- Rear cross-member at the top of a plate shear, behind the two seats from which the hydraulic cylinders push.
- It stands between two housings, 2820 mm apart inside. Heights count down from the seats' tops.
- Each seat, 80 mm thick, runs 560 mm inward from a housing, its rear edge against this part's front face.
- Also in front: two 30 mm cheeks, at ±835 mm, reaching 212 mm down, with a 10 mm deck between them, 202 mm down.
- Behind: a shelf for tank and pump, its underside 272 mm down.
- Oil pipes cross above, from 17 mm over the seats' tops.
- Load: one cylinder at a time lifts its seat with up to 942 kN, 297 mm from the housing. Shared evenly along the seat's 2080 mm of edge, 560 / 2080 of it, 254 kN, comes here. The cheek at the seat's inner edge takes 480 / 2080, 217 kN. It is held only by this part and the machine's front wall, so half of that, 109 kN, comes here too, 575 mm from the housing.
- Neighbours are mild steel. 60 a year.

This plate works as an upright beam between the housings, loaded near one end. Its height is 272 mm, from the shelf's underside to the seats' tops, so every neighbour gets a full seam and the pipes still pass over it.

The lifted seat and its cheek bend it most at the cheek, with (254 × 0.297 + 109 × 0.575) / 2.82 × 2.245 = 110 kNm. At 30 mm thick, like the cheeks, that would give 110,000,000 / (30 × 272² / 6) = 297 MPa, a third above the 225 MPa at which S235 of that thickness yields. So the plate is 50 mm thick, which gives 110,000,000 / (50 × 272² / 6) = 178 MPa, below the 215 MPa at which S235 of 50 mm yields. The extra 20 mm lie to the rear, and I ask the shelf's designer to take as much off its front edge. The even sharing between the seat's edges is an assumption, so I would measure the strain here on the first machine.

It is a plain rectangle, cut from plate with an oxy-fuel torch, as is usual at 50 mm, and welded to housings, seats, cheeks, deck and shelf. S235 welds readily to all of them. No holes are needed, as the pipes run above it.

CAD program (FreeCAD, mm):

```python
"""Crown plate.

The origin is the middle of the lower front edge, 272 mm below the seats' tops; y runs to the rear and z up.
"""

import FreeCAD as App
import Part
from FreeCAD import Vector

INSIDE = 1410
CROWN_T = 50  # holds the bending under a lifted seat to 178 MPa
CROWN_Z = (1660, 1932)

crown = Part.makeBox(2 * INSIDE, CROWN_T, CROWN_Z[1] - CROWN_Z[0], Vector(-INSIDE, 0, 0))

result = crown
Part.show(result)
```
